The push handle of a floor machine pivots at both ends on a sloping panel. This is the left support. Datum: the panel's lower edge line at its centre; distances go left, up the slope and out from it, in mm.

- Handle pivot: 66 up, 70 out. A toothed disc, 60 across, seats on a face 190 left, with four M5 screws on a 34 circle, one of them 35° from straight out, toward the lower edge, so that the teeth agree with the right end's. An M8 stud comes from the left and needs a thread there.
- Fixing: M8 inserts behind the panel, 170 left, 22 and 112 up. Their spacing varies by ±1.5.
- A hose clip reaches out to 148 left. The tank's side wall is at 198.
- Load: 200 N square to the pivot's axis, 254 from it.
- Wet hands, detergent.
- 400 a year.

The pivot stands 70 mm out from the panel, so I bend one 4 mm blank into a foot and an upright cheek. S235 is laser-cut, takes a weld nut for the M8 stud, and is powder coated afterwards.

The worst push gives 200 N × (254 + 70) mm = 65 N m at the foot. Over screws 90 mm apart that is 720 N on one of them. The screw sits 16 mm from the cheek, so the foot bends with 11.5 N m. If about 50 mm of it shares that, the stress is 87 MPa.

The foot starts 150 mm left, 2 mm past the hose clip, and the cheek's outer face is at 190, 8 mm inside the tank's wall. The foot's holes are 10 mm: 1 mm each way on both M8 screws covers the inserts' ±1.5 mm. The cheek has four 5.5 mm holes for the toothed disc and a 10.5 mm hole for the weld nut's pilot.

The model, in CadQuery:

```python
"""Left handle bracket, from the panel's datum: x runs right, so left is negative, y up the slope and z out.
PANEL_X, PANEL_KNEE_Z and HANDLE_PIVOT are in the machine's axes: x rearward from the main axle, z up from the floor."""

import math
import cadquery as cq

CLEARANCE = {3: 3.4, 4: 4.5, 5: 5.5, 6: 6.6, 8: 9}
PANEL_X, PANEL_KNEE_Z, PANEL_LEAN, PANEL_T = 432, 703, 35, 2
WIDE_HOLE = {4: 5.2, 5: 6.2, 8: 10}
HANDLE_PIVOT = (453, 798)
BRACKET_Y = 190
BRACKET_T = 4
ROSETTE_CIRCLE = 34

LEAN = math.radians(PANEL_LEAN)
WELD_NUT_HOLE = 10.5

s = -1

rear, up = HANDLE_PIVOT[0] - PANEL_X, HANDLE_PIVOT[1] - PANEL_KNEE_Z
pivot_y = up * math.cos(LEAN) - rear * math.sin(LEAN)
pivot_z = rear * math.cos(LEAN) + up * math.sin(LEAN) - PANEL_T

# The bent sheet: its inner bend radius is its thickness
section = (
    cq.Workplane("XZ")
    .moveTo(s * 150, 0)
    .lineTo(s * (BRACKET_Y - 2 * BRACKET_T), 0)
    .tangentArcPoint((s * BRACKET_Y, 2 * BRACKET_T), relative=False)
    .lineTo(s * BRACKET_Y, pivot_z + 40)
    .lineTo(s * (BRACKET_Y - BRACKET_T), pivot_z + 40)
    .lineTo(s * (BRACKET_Y - BRACKET_T), 2 * BRACKET_T)
    .tangentArcPoint((s * (BRACKET_Y - 2 * BRACKET_T), BRACKET_T), relative=False)
    .lineTo(s * 150, BRACKET_T)
    .close()
    .extrude(-200)
)

# The side view (y, z)
side = (
    cq.Workplane("YZ")
    .polyline([
        (8, -1),
        (126, -1),
        (126, 16),
        (pivot_y + 36, pivot_z + 6),
        (pivot_y, pivot_z + 42),
        (pivot_y - 36, pivot_z + 6),
        (8, 16),
    ])
    .close()
    .extrude(s * 300)
    .edges("|X").edges(">>Z[-1] or >>Z[-2]").fillet(14)
    .edges("|X").edges(">>Z[1]").fillet(8)
)

panel_holes = (
    cq.Workplane("XY")
    .pushPoints([(s * 170, v) for v in (22, 112)])
    .circle(WIDE_HOLE[8] / 2)
    .extrude(BRACKET_T)
)

flange = cq.Workplane("YZ", origin=(s * BRACKET_Y, pivot_y, pivot_z))
rosette_holes = (
    flange.polarArray(ROSETTE_CIRCLE / 2, PANEL_LEAN, 360, 4)
    .circle(CLEARANCE[5] / 2)
    .extrude(-s * BRACKET_T)
)
weld_nut_hole = flange.circle(WELD_NUT_HOLE / 2).extrude(-s * BRACKET_T)

result = section.intersect(side).cut(panel_holes).cut(rosette_holes).cut(weld_nut_hole)
```
